This housing closes the rear of a servo motor over its brake and encoder. Datum: the joint face and the motor axis; places are (x, y), with x to the right and y up as seen from the motor.
- Joint: an 80 mm square shield, corners relieved beyond 25.5 mm from both centre lines. Its 71.97 mm spigot, with O-ring, enters 4.5 mm.
- M4 threads lie 4 mm beyond the joint at (21, 34.2), repeated every 90°. Screw heads, 7 mm across and 4 mm high, stand on the joint at (-22, 34.5), also repeated.
- Contents: 66 mm across to 37 mm deep, then 52 mm across to 50.3 mm.
- On top, a cable cover centred 31.5 mm from the joint seats 39.2 mm above the axis, on four M3 screws at 12.4 x 30 mm, set in thread sealant because their holes break into the housing. Its gasket's collar, 15.2 x 21.8 mm, enters the housing, centred 33.2 mm from the joint.

IP55, case up to 110 °C. We need 2,000 a year.

A deep box with notches and long screw holes suits die casting in A380, and 2,000 a year pays for the die. The outside has 0.7° of draft and the room 1°, which leaves about 4 to 4.5 mm of wall at the middle of the flats. The end wall is 3 mm and clears the contents by 1.7 mm.

The corner lobes would be thick lumps, so each of the eight has an oval core 5.3 mm wide. The cores come from both ends and meet half way, where 1° of draft has narrowed them to 4.3 mm. An M4 screw still passes, so four of them serve as screw holes. In these four lobes the rear core is round instead: an oval would measure 5.1 x 6.1 mm at the floor of the rear notches, and leave a screw head, 6.5 mm across its bearing face, only 9 mm² to sit on. At 2 N m the screw pulls about 2.5 kN, which would be 280 MPa there, and A380 yields at about 160 MPa. The round core is 4.3 mm at the notch floor, and the hole is drilled out to 4.5 mm down to the front core: that leaves 17.3 mm² and 145 MPa. Notches 5.5 mm deep at the joint clear the shield's screw heads. Rear notches 7 mm deep sink the housing's own.

Only the joint face, the 72 mm register, the cable seat with its window and threads, and those four screw holes are machined.

The part in FreeCAD (millimetres):

```python
"""Rear housing."""

import math
import FreeCAD as App
import Part
from FreeCAD import Vector

FRAME = 80  # motor flange, square
REAR_L, SHIELD_T, HOUSING_L, FLANGE_T = 55, 4, 93, 8
X_HOUSING = -FLANGE_T - HOUSING_L  # stations count from the motor's mounting face
X_SHIELD = X_HOUSING - SHIELD_T
LEAD = 0.5  # lead-in chamfer
STOCK = 0.5


def slope(length, angle):
    return length * math.tan(math.radians(angle))


RELIEF, RELIEF_R, CORNER_R = 25.5, 9, 1.2  # corner channels that let a key reach the flange screws
TIE = (-22, 34.5)  # screws of flange and shield, turned four times about the axis
REAR_TIE = (21, 34.2)  # screws of the rear housing, in the other four lobes
NOTCH_R = 3.9
NOTCH_DEPTH = 5.5
REAR_NOTCH_R, REAR_NOTCH_DEPTH = 3.8, 7
SPIGOT_L = 4.5
REGISTER_D, REAR_WALL, REAR_DRAFT, REAR_CORE_DRAFT = 72, 3, 0.7, 1
LOBE_TAIL, LOBE_CORE_W = (20.2, 34.9), 5.3
SCREW_HOLE = 4.5  # for the rear housing's screws: cored round from the rear, then drilled to size
GASKET_T = 1
GASKET_SQUEEZE = 0.2
LINER_T = 0.9
RAIL_H = GASKET_T - GASKET_SQUEEZE
SEAT_LEVEL = FRAME / 2 - RAIL_H  # milled flat under each cover
SEAT_R = 2
ENCODER_COVER = dict(x=-136.5, length=22, width=37, screws=(12.4, 30), lip=(1, 19), window=(-8.4, 5, 20))


def rounded(corners, z):
    """Closed wire with square corners (x, y, radius), each rounded."""
    arcs = []
    for k, (x, y, r) in enumerate(corners):
        last, following = corners[k - 1], corners[(k + 1) % len(corners)]
        p = Vector(x, y, z)
        before = (Vector(last[0], last[1], z) - p).normalize()
        after = (Vector(following[0], following[1], z) - p).normalize()
        middle = p + (before + after) * (r * (1 - math.sqrt(0.5)))
        arcs.append((p + before * r, middle, p + after * r))
    edges = []
    for k, arc in enumerate(arcs):
        edges.append(Part.Arc(*arc).toShape())
        edges.append(Part.LineSegment(arc[2], arcs[(k + 1) % len(arcs)][0]).toShape())
    return Part.Wire(edges)


def rounded_rectangle(x, y, length, width, r, z=0):
    """Rounded rectangle about the middle (x, y)."""
    a, b = length / 2, width / 2
    return rounded([(x - a, y - b, r), (x + a, y - b, r), (x + a, y + b, r), (x - a, y + b, r)], z)


def slot(start, end, r, z):
    """Slot between two centres."""
    p, q = Vector(start[0], start[1], z), Vector(end[0], end[1], z)
    along = (q - p).normalize() * r
    side = Vector(-along.y, along.x, 0)
    return Part.Wire([
        Part.LineSegment(p - side, q - side).toShape(),
        Part.Arc(q - side, q + along, q + side).toShape(),
        Part.LineSegment(q + side, p + side).toShape(),
        Part.Arc(p + side, p - along, p - side).toShape(),
    ])


def loft(bottom, top):
    return Part.makeLoft([bottom, top], True, True)


def four(shape):
    """The shape, turned four times about the axis."""
    return [shape.rotated(Vector(0, 0, 0), Vector(0, 0, 1), angle) for angle in (0, 90, 180, 270)]


def motor_outline(inset, z):
    a, b = FRAME / 2 - inset, RELIEF - inset
    corner, relief = CORNER_R - inset, RELIEF_R + inset
    return rounded([
        (a, b, corner), (b, b, relief), (b, a, corner),
        (-b, a, corner), (-b, b, relief), (-a, b, corner),
        (-a, -b, corner), (-b, -b, relief), (-b, -a, corner),
        (b, -a, corner), (b, -b, relief), (a, -b, corner),
    ], z)


def tie_notches(radius):
    """Room for the tie screws' heads, open to the flat and to the corner channel."""
    x, y, size = TIE[0] - 3, TIE[1] + 3, 2 * radius + 6
    inset = slope(NOTCH_DEPTH + STOCK, 3)
    return four(loft(
        rounded_rectangle(x, y, size - 2 * inset, size - 2 * inset, radius - inset, -NOTCH_DEPTH),
        rounded_rectangle(x, y, size, size, radius, STOCK),
    ))


def cover_screws(cover):
    return [(i * cover["screws"][0] / 2, j * cover["screws"][1] / 2) for i in (-1, 1) for j in (-1, 1)]


def cover_seat(cover):
    """Middle, length and width of the flat that is milled under a cover."""
    return cover["lip"][0] / 2 - 1, cover["length"] + cover["lip"][0] + 4, cover["width"] + 2


def top_plane(cover, origin, level):
    """The top of a housing whose origin is at that station, under the middle of a cover."""
    turn = App.Rotation(Vector(0, 0, 1), Vector(1, 0, 0), Vector(0, 1, 0), "XYZ")
    return App.Placement(Vector(0, level, cover["x"] - origin), turn)


def cable_way(cover, origin):
    """What is milled out of a housing under a cover: seat, window and four tapped holes."""
    middle, length, width = cover_seat(cover)
    start, end, across = cover["window"]
    top = top_plane(cover, origin, SEAT_LEVEL)
    seat = Part.Face(rounded_rectangle(middle, 0, length, width, SEAT_R)).extrude(Vector(0, 0, 2))
    window = Part.Face(rounded_rectangle(
        (start + end) / 2, 0, end - start + 2 * LINER_T, across + 2 * LINER_T, SEAT_R + LINER_T
    )).extrude(Vector(0, 0, -9))
    holes = [Part.makeCylinder(3 / 2, 9, Vector(x, y, -9)) for x, y in cover_screws(cover)]
    return seat.multiFuse([window, *holes]).transformed(top.toMatrix())


def rear_housing_room():
    floor, mouth = REAR_WALL - REAR_L, REGISTER_D - 0.6
    room = Part.makeCone(mouth / 2 - slope(STOCK - floor, REAR_CORE_DRAFT), mouth / 2, STOCK - floor, Vector(0, 0, floor))
    return room.makeFillet(2, [e for e in room.Edges if e.BoundBox.ZMax < floor + 0.1])


def lobe_cores(start):
    """An oval core in each of the eight corner lobes keeps their walls even; they come from both ends and meet half way."""
    end = (STOCK - REAR_L) / 2
    inset = slope(abs(end - start), 1)
    cores = []
    for side in (-1, 1):
        if start < 0 < side:  # the rear cores of the screw holes are round, which leaves the heads a seat
            core = Part.makeCone(SCREW_HOLE / 2, SCREW_HOLE / 2 - inset, end - start, Vector(*REAR_TIE, start))
        else:
            p, q = (side * REAR_TIE[0], REAR_TIE[1]), (side * LOBE_TAIL[0], LOBE_TAIL[1])
            core = loft(slot(p, q, LOBE_CORE_W / 2, start), slot(p, q, LOBE_CORE_W / 2 - inset, end))
        cores += four(core)
    return cores


def rear_housing_casting():
    casting = loft(motor_outline(slope(REAR_L + STOCK, REAR_DRAFT), -REAR_L), motor_outline(0, STOCK))
    casting = casting.cut(rear_housing_room())
    casting = casting.cut(tie_notches(NOTCH_R + 0.1))
    casting = casting.cut(lobe_cores(STOCK))
    casting = casting.cut(lobe_cores(-REAR_L))
    p, q = REAR_TIE, (REAR_TIE[0] + 2 * REAR_NOTCH_R, REAR_TIE[1])
    notch = loft(
        slot(p, q, REAR_NOTCH_R, -REAR_L),
        slot(p, q, REAR_NOTCH_R - slope(REAR_NOTCH_DEPTH, 1.5), REAR_NOTCH_DEPTH - REAR_L),
    )
    return casting.cut(four(notch))


housing = rear_housing_casting()
housing = housing.cut(Part.makeCylinder(FRAME, 2 * STOCK))
housing = housing.cut(Part.makeCylinder(REGISTER_D / 2, SPIGOT_L + 0.5 + STOCK, Vector(0, 0, -SPIGOT_L - 0.5)))
housing = housing.cut(Part.makeCone(REGISTER_D / 2, REGISTER_D / 2 + LEAD, LEAD, Vector(0, 0, -LEAD)))
# the drill runs just into the front core
housing = housing.cut(four(Part.makeCylinder(SCREW_HOLE / 2, REAR_L / 2 + 1, Vector(*REAR_TIE, -REAR_L))))
housing = housing.cut(cable_way(ENCODER_COVER, X_SHIELD))

result = housing.removeSplitter()
Part.show(result)
```
